A hydraulic ram bends busbar by pushing a die over a fixed nose. The die is to be designed; distances are from the ram's front face, heights from the table.

- Ram: 110 mm wide, with an upright dovetail slot 40 mm wide at the face, 10 mm deep, with 60 degree flanks.
- Below: a bronze key on the ram carries the die at 0.3 mm, clear of the table. Above: a swinging keeper closes over it at 100 mm.
- Nose: 60 degrees, 8 mm tip radius. At full stroke its tip stands 30 mm from the ram.
- Bar: copper or aluminium up to 100 x 10 mm, on edge, bent to a right angle within 1 degree. Bar from about 4 mm must still be pressed home.
- Force: up to 306 kN if a bar is bottomed.
- Exchange by hand, with the keeper swung aside.
- Output: 200 a year.

The mouth of the vee sets the bending force. At 80 mm, eight times the thickest bar, a 100 x 10 mm copper bar needs about 1.2 x 250 x 100 x 10² / 80 = 38 kN, far below what the ram can give.

The vee has 86 degrees, so a bar can be bent 4 degrees past the right angle and spring back to it. The bar slides over the two edges of the mouth as it folds. They are rounded to 8 mm and induction hardened, while the rest of the C45 stays tough.

The die is 65 mm deep, which leaves 26.3 mm of steel between the vee's floor and the ram's face. At full stroke that makes a gap of 30 - 26.3 = 3.7 mm behind the nose's tip. Thin bar meets the flanks first: the centre of the tip's radius is then 38 mm from the ram and the vee's sharp corner 22.1 mm, which leaves (38 - 22.1) x sin 43° - 8 = 2.8 mm there, so 4 mm bar is pressed home.

Its back is as wide as the ram. Outside the slot it bears on 70 x 99.7 mm, so a bottomed bar of 100 mm gives only 306,000 / 6,979 = 44 MPa. A lower bar presses mostly on the foot: at 40 mm the force acts 19.7 mm above it, and the pressure there rises to 2 x 306,000 / (70 x 3 x 19.7) = 148 MPa. C45 yields above 300 MPa. The dovetail has 0.1 mm of play on each side, so the die slides out upward by hand.

CAD program (build123d, mm):

```python
"""Vee die. The ram's front face lies at x = 345, with the ram drawn back, and the table at z = 0; the vee opens toward -x."""

import math
from collections import namedtuple
from build123d import *

def tan(degrees):
    return math.tan(math.radians(degrees))


Ram = namedtuple("Ram", "outside length stroke reach")  # the ram's cylinder; reach: how far its rod stands out when drawn in
BEND_RAM = Ram(160, 365, 210, 10)
YOKE_SPAN = 840
TOOL_H = 100
DOVETAIL_NECK, DOVETAIL_DEPTH, DOVETAIL_ANGLE, DOVETAIL_PLAY = 40, 10, 60, 0.1
VEE_X, VEE_L, VEE_MOUTH, VEE_ANGLE = 280, 65, 80, 86
RAM_X = (VEE_X + VEE_L, YOKE_SPAN - BEND_RAM.length - BEND_RAM.reach)
RAM_W = 110
RAM_LIFT = 0.3
ACROSS = {"X": Plane.YZ, "Y": Plane.XZ, "Z": Plane.XY}


def outline(corners):
    """A sketch through corners (u, v), or (u, v, radius) where they are rounded."""
    with BuildSketch() as sketch:
        with BuildLine():
            Polyline(*[corner[:2] for corner in corners], close=True)
        make_face()
        for u, v, radius in (corner for corner in corners if len(corner) == 3):
            fillet(sketch.vertices().sort_by_distance((u, v, 0))[0], radius)
    return sketch.sketch


def prism(corners, axis, start, end, mode=Mode.ADD):
    """An outline drawn across an axis (X: y, z; Y: x, z; Z: x, y), extruded along it."""
    way = Vector(*[float(axis == name) for name in "XYZ"])
    extrude(Pos(way * start) * (ACROSS[axis] * outline(corners)), amount=end - start, dir=way, mode=mode)


def dovetail(face, way, play=0):
    """The outline of a dovetail that starts at x = face and widens along way."""
    neck, depth = DOVETAIL_NECK / 2 - play, DOVETAIL_DEPTH - 2 * play
    root = neck + depth / tan(DOVETAIL_ANGLE)
    return [(face, neck), (face + way * depth, root), (face + way * depth, -root), (face, -neck)]


back, half = RAM_X[0], RAM_W / 2
with BuildPart() as die:
    prism([(back, -half), (VEE_X, -half, 2), (VEE_X, -VEE_MOUTH / 2, 8), (VEE_X + VEE_MOUTH / 2 / tan(VEE_ANGLE / 2), 0, 9), (VEE_X, VEE_MOUTH / 2, 8), (VEE_X, half, 2), (back, half),
           *dovetail(back, 1, DOVETAIL_PLAY)], "Z", RAM_LIFT, TOOL_H)

result = die.part
```
